- Job: close the back of a robot hand's palm over frame, drives and wiring, and come off for service.
- Datum: mounting face z = 0, x out of the palm, y toward the thumb.
- Meets the front shell on the plane x = −3.2.
- The frame's back is at x −17.5. Screws of 2.2 × 16 mm pass through it at (y, z) (−24.6, 77), (21.4, 77) and (−30, 40) into the front shell.
- The wrist block is 29 × 47 mm and 11.5 high, with M1.6 threads at z 6.4: two in its back face at y ±13, two in its ends at x −10.
- Finger roots come out at the top, as far back as x −11. Beside them, the upper bolt of the index finger's drive module has its head, 3 mm across, at (y, z) (39.6, 110.5); it reaches back to x −12.5.
- A USB-C plug, 12.35 × 6.5 mm, enters at the −y end, centred on x 0, z 3.3.
- Room: x to −28, y ±56, z to 118.
- Takes knocks, no grasp load. Dust and oil, indoors. 100 a year.

The shell is a doubly curved cover that carries no grasp load. At 100 a year a mould would not pay, so it is printed in PA12 powder, outer face down, where the skin is smoothest.

The wall is 2.2 mm. The back swells from x −20.5 at the wrist to −23 over the frame. Three 7.5 mm posts reach in to the frame's back face, so the screws clamp solid material and don't bend the wall. Each head sits in a 4.7 mm bore on a seat at x −20, which leaves 2.5 mm under it.

At the wrist a collar fits round the block with 0.15 mm of play. Its four screw holes are 2.0 mm for M1.6, since a printed piece must meet a machined pattern of threads. The top opening stops at x −11.6, 0.6 mm behind the finger roots, apart from a small notch at its thumb end. A notch in the collar clears the USB plug.

The model, in FreeCAD:

```python
"""Back shell."""

import math

import FreeCAD as App
import Part
from FreeCAD import Vector

PALM_ROWS = [(9, -27, 29, -20.5, 17.4, (6, 6)), (15, -31, 31, -20.9, 17.2, (6, 6)), (23, -36, 36, -21.5, 16.8, (6, 5.5)),
             (33, -40.5, 40, -22.2, 16.2, (6, 5)), (45, -44.5, 43, -22.6, 15.6, (6, 4.6)), (56, -47.6, 47, -22.8, 15.6, (6, 4.7)),
             (65, -49.4, 50, -23, 15.6, (6, 4.7)), (77, -50.4, 44.5, -23, 14.6, (6, 4.5)), (90, -50.8, 43.8, -23, 14, (6, 4.5)),
             (103, -50.8, 43.8, -22, 13.4, (6, 4.5)), (120, -50, 43.8, -18.5, 12.6, (6, 4.5))]
PALM_WIDEST, PALM_WALL, PALM_SPLIT = -5, 2.2, -3.2
PALM_TOP = [(-56, 101), (-46, 101.6), (-31, 104.5), (-24, 112), (-8, 113.5), (-3, 116), (30, 115.4), (39, 110.5), (52, 110.5)]
PALM_HUMP_X, PALM_HUMP = -13, [(-49, 100), (-41, 109), (-22, 113), (-22, 95), (-49, 95)]  # the back rises sooner than the front
PALM_MOUTH = (-11.6, 7.6, -48.2, 41.5)  # x and y of the opening for the knuckles
MOUTH_NOTCH = (-13, -7, 36)  # for the index module's upper bolt
POST_YS = (-24.6, -1.6, 21.4)  # between the spread motors
POSTS = [(POST_YS[0], 77), (POST_YS[2], 77), (-30, 40)]  # y, z of the screws through both shells
POST_D = 6
POST_SEAT = -20
COLLAR_X, COLLAR_Y, COLLAR_R, COLLAR_Z = 34, 52, 3, 4
COLLAR_SCREW_Z, COLLAR_SCREW_X, COLLAR_SCREW_Y = 6.4, 10, 13
WRIST_X, WRIST_Y, WRIST_H, WRIST_R = 29, 47, 11.5, 2.5
USB_Z = 3.3
USB_PLUG_W, USB_PLUG_H = 12.8, 6.9  # room in the collar for the 12.35 x 6.5 body of a USB Type-C plug
FRAME_BACK = -17.5
M1_6 = (1.6, 3, 0.96)
WIDE_HOLE = {1.2: 1.5, 1.6: 2}  # ISO 273 coarse, where a printed piece meets a pattern of threads


def contour(*corners):
    """A polygon; a corner (u, v, r) is rounded."""
    points = [Vector(corner[0], corner[1], 0) for corner in corners]
    spots = []
    for k, corner in enumerate(corners):
        p = points[k]
        if len(corner) > 2:
            r = corner[2]
            a = (points[k - 1] - p).normalize()
            b = (points[(k + 1) % len(points)] - p).normalize()
            half = a.getAngle(b) / 2
            reach = r / math.tan(half)
            spots.append((p + a * reach, p + (a + b).normalize() * (r / math.sin(half) - r), p + b * reach))
        else:
            spots.append((p,))
    edges = []
    for spot, following in zip(spots, spots[1:] + spots[:1]):
        if len(spot) > 1:
            edges.append(Part.Arc(*spot).toShape())
        edges.append(Part.LineSegment(spot[-1], following[0]).toShape())
    return Part.Face(Part.Wire(edges))


def panel(u0, u1, v0, v1, r):
    """A rectangle between those limits."""
    return contour((u0, v0, r), (u1, v0, r), (u1, v1, r), (u0, v1, r))


def along_x(face, x0, x1):
    """Extrudes a face in (y, z)."""
    place = App.Placement(Vector(x0, 0, 0), App.Rotation(Vector(1, 1, 1), 120))
    return face.transformed(place.toMatrix()).extrude(Vector(x1 - x0, 0, 0))


def along_y(face, y0, y1):
    """Extrudes a face in (x, z)."""
    place = App.Placement(Vector(0, y0, 0), App.Rotation(Vector(1, 0, 0), 90))
    return face.transformed(place.toMatrix()).extrude(Vector(0, y1 - y0, 0))


def along_z(face, z0, z1):
    """Extrudes a face in (x, y)."""
    return face.translated(Vector(0, 0, z0)).extrude(Vector(0, 0, z1 - z0))


def rod(d, start, end):
    way = end - start
    return Part.makeCylinder(d / 2, way.Length, start, way)


def countersunk(screw, at, inward, depth):
    """A wide clearance hole with its 90 degree seat."""
    d, head, _ = screw
    rim = head / 2 + 0.1
    bore = Part.makeCylinder(WIDE_HOLE[d] / 2, depth, at, inward)
    return bore.fuse(Part.makeCone(rim, d / 2, rim - d / 2, at, inward))


def spline(points, start, end):
    """A cubic spline through the points, at knots 0, 1, 2..., with those derivatives at its ends."""
    n = len(points) - 1
    weights = [(1 / 4, 7 / 12, 1 / 6)] + [(1 / 6, 2 / 3, 1 / 6)] * (n - 3) + [(1 / 6, 7 / 12, 1 / 4)]
    ratios, poles = [0], [points[0] + start * (1 / 3)]
    for (a, b, c), p in zip(weights, points[1:-1]):
        pivot = b - a * ratios[-1]
        ratios.append(c / pivot)
        poles.append((p - poles[-1] * a) * (1 / pivot))
    poles.append(points[-1] - end * (1 / 3))
    for k in range(n - 1, 0, -1):
        poles[k] = poles[k] - poles[k + 1] * ratios[k]
    curve = Part.BSplineCurve()
    curve.buildFromPolesMultsKnots([points[0]] + poles + [points[-1]], [4] + [1] * (n - 1) + [4],
                                   [float(k) for k in range(n + 1)], False, 3)
    return curve.toShape()


def section(z, y0, y1, back, front, n):
    """The outline across Z at z, widest at PALM_WIDEST. n (back, front): 2 an ellipse, 6 nearly square."""
    y, half, edges = (y0 + y1) / 2, (y1 - y0) / 2, []
    for deep, power in zip((back - PALM_WIDEST, front - PALM_WIDEST), n):
        fine = []
        for k in range(401):
            t = k * math.pi / 400
            rise = abs(math.sin(t)) ** (2 / power) if 0 < k < 400 else 0
            fine.append(Vector(PALM_WIDEST + deep * rise, y + half * math.copysign(abs(math.cos(t)) ** (2 / power), math.cos(t)), z))
        run = [0]
        for a, b in zip(fine, fine[1:]):
            run.append(run[-1] + (b - a).Length)
        points, i = [fine[0]], 0
        for k in range(1, 16):
            s = run[-1] * k / 16
            while run[i + 1] <= s:
                i += 1
            points.append(fine[i] + (fine[i + 1] - fine[i]) * ((s - run[i]) / (run[i + 1] - run[i])))
        points.append(fine[-1])
        speed = math.copysign(run[-1] / 16, deep)
        edges.append(spline(points, Vector(speed, 0, 0), Vector(-speed, 0, 0)))
    return Part.Wire(edges)


def evened(rows, count=22):
    """Rows at even steps, on curves that pass through the given ones and never overshoot them."""
    flat = [(*r[:5], *r[5]) for r in rows]
    steps = [math.hypot(b[0] - a[0], max(abs(v - u) for u, v in zip(a[1:5], b[1:5]))) for a, b in zip(flat, flat[1:])]
    rates = [[(v - u) / h for u, v in zip(a, b)] for a, b, h in zip(flat, flat[1:], steps)]
    slopes = [rates[0], *([2 * p * q / (p + q) if p * q > 0 else 0 for p, q in zip(a, b)] for a, b in zip(rates, rates[1:])), rates[-1]]
    out = []
    for i in range(count):
        s, k = i * sum(steps) / (count - 1), 0
        while k < len(steps) - 1 and s > steps[k]:
            s, k = s - steps[k], k + 1
        t, h = s / steps[k], steps[k]
        r = [(1 + 2 * t) * (1 - t) ** 2 * a + t * (1 - t) ** 2 * h * p + t * t * (3 - 2 * t) * b + t * t * (t - 1) * h * q
             for a, b, p, q in zip(flat[k], flat[k + 1], slopes[k], slopes[k + 1])]
        out.append((*r[:5], (r[5], r[6])))
    return out


def palm_body(wall):
    """A smooth solid along Z through PALM_ROWS, or what lies a wall inside it."""
    rows = PALM_ROWS

    def slope(k, i):
        a, b = rows[max(k - 1, 0)], rows[min(k + 1, len(rows) - 1)]
        return (b[i] - a[i]) / (b[0] - a[0])

    inner = [(r[0], *(r[i] + wall * math.hypot(1, slope(k, i)) * (1 if i % 2 else -1) for i in range(1, 5)), r[5]) for k, r in enumerate(rows)]
    return Part.makeLoft([section(*row) for row in evened(inner)], True, False, False, 8)


PALM_Z = PALM_ROWS[0][0]
COLLAR_SCREWS = [(Vector(-COLLAR_X / 2, y, COLLAR_SCREW_Z), Vector(1, 0, 0)) for y in (-COLLAR_SCREW_Y, COLLAR_SCREW_Y)]
COLLAR_SCREWS += [(Vector(-COLLAR_SCREW_X, way * COLLAR_Y / 2, COLLAR_SCREW_Z), Vector(0, -way, 0)) for way in (-1, 1)]


def palm_limits(inset):
    """What lies between the palm's floor and its top."""
    back = [(y, z - inset, 4) for y, z in PALM_TOP[1:-1]]
    (y0, z0), (y1, z1) = PALM_TOP[0], PALM_TOP[-1]
    floor = PALM_Z + inset if inset else 0
    hump = [(y + inset / 2, z - inset) for y, z in PALM_HUMP]
    limits = along_x(contour((y0, floor), (y0, z0 - inset), *back, (y1, z1 - inset), (y1, floor)), -30, 30)
    rise = along_x(contour(hump[0], (*hump[1], 8), *hump[2:]), -30, PALM_HUMP_X - inset)
    return limits.fuse(rise).removeSplitter()


def palm_shell():
    """The palm's shell with its collar, before it is parted."""
    room = palm_body(PALM_WALL).common(palm_limits(PALM_WALL - 0.2))
    x0, x1, y0, y1 = PALM_MOUTH
    shell = palm_body(0).common(palm_limits(0)).cut(room)
    shell = shell.fuse(along_z(panel(-COLLAR_X / 2, COLLAR_X / 2, -COLLAR_Y / 2, COLLAR_Y / 2, COLLAR_R), COLLAR_Z, PALM_Z))
    openings = [
        along_z(panel(-WRIST_X / 2 - 0.15, WRIST_X / 2 + 0.15, -WRIST_Y / 2 - 0.15, WRIST_Y / 2 + 0.15, WRIST_R), COLLAR_Z, WRIST_H + 0.3),
        along_z(panel(x0, x1, y0, y1, 2), PALM_TOP[0][1] - 4, 125),
        along_z(panel(*MOUTH_NOTCH, y1, 0.5), PALM_TOP[0][1], 125),
        along_y(panel(-USB_PLUG_W / 2, USB_PLUG_W / 2, 0, USB_Z + USB_PLUG_H / 2, 1.5), -COLLAR_Y, -WRIST_Y / 4),
    ]
    openings += [countersunk(M1_6, at, inward, 3) for at, inward in COLLAR_SCREWS]
    for opening in openings:
        shell = shell.cut(opening)
    return shell


part = palm_shell().common(Part.makeBox(PALM_SPLIT + 30, 120, 130, Vector(-30, -60, 0)))
post_limits = palm_body(PALM_WALL - 0.6)
for y, z in POSTS:
    post = rod(POST_D + 1.5, Vector(FRAME_BACK, y, z), Vector(-30, y, z))
    part = part.fuse(post.common(post_limits))
for y, z in POSTS:
    part = part.cut(rod(2.5, Vector(FRAME_BACK, y, z), Vector(-30, y, z)))
    part = part.cut(rod(4.7, Vector(POST_SEAT, y, z), Vector(-30, y, z)))

result = part.removeSplitter()
Part.show(result)
```
